A drone's folding arm swings on two short pivots, one in each cheek of a fork, with the space between them left free for cables. Measured outward from the arm's flank, the arm has a seat 6 mm across and 1 mm deep with an M3 thread behind it, and the cheek's 6 mm bore ends at 4.5 mm. On one side a disc spring, 6.2 mm inside and 12.5 mm outside, lies round the pivot from 3.8 to 4.6 mm, in a recess 13 mm across and 0.7 mm deep in the cheek; the pivot must hold it down there against 590 N. Full thrust adds about 90 N across each pivot. The arm folds by hand a few times a day, outdoors. The same piece serves both sides, 800 a year, and must come out for repairs.

The pivot slides in aluminium and gets wet, so I turn it from stainless 303. It is 5.96 mm across, 0.04 mm under the bore. Its end sits in the arm's 1 mm seat, so the seat and not the screw takes the side load: 90 N over the 0.7 mm beyond its chamfer is 22 MPa.

The body is 5.6 mm long, which puts the flange's underside 4.6 mm from the arm. That sets the spring's height on one side and leaves 0.1 mm to the plain cheek on the other. The flange is 9 mm across, wide enough to catch the spring's inner rim, and 2 mm thick to hold the countersink of an M3 screw. Round that countersink 590 N shears about 30 mm², or 20 MPa.

The model, in FreeCAD:

```python
"""Hinge bush. z runs outward from its end on the seat's floor, 1 mm inside the arm's flank."""

import FreeCAD as App
import Part
from FreeCAD import Vector

PIVOT_D = 6
PIVOT_PLAY = 0.04
PIVOT_FLANGE_D, PIVOT_FLANGE_T, PIVOT_L = 9, 2, 5.6
BUSH_BORE = 3.2
CSK_D = 6.72


def spun(profile):
    """A solid turned about z from (diameter, z) corners."""
    points = [Vector(d / 2, 0, z) for d, z in profile]
    face = Part.Face(Part.makePolygon(points + points[:1]))
    return face.revolve(Vector(0, 0, 0), Vector(0, 0, 1), 360)


d, top = PIVOT_D - PIVOT_PLAY, PIVOT_L + PIVOT_FLANGE_T

result = spun([(BUSH_BORE, 0), (d - 0.6, 0), (d, 0.3), (d, PIVOT_L), (PIVOT_FLANGE_D, PIVOT_L), (PIVOT_FLANGE_D, top), (CSK_D, top), (BUSH_BORE, top - (CSK_D - BUSH_BORE) / 2)])
Part.show(result)
```
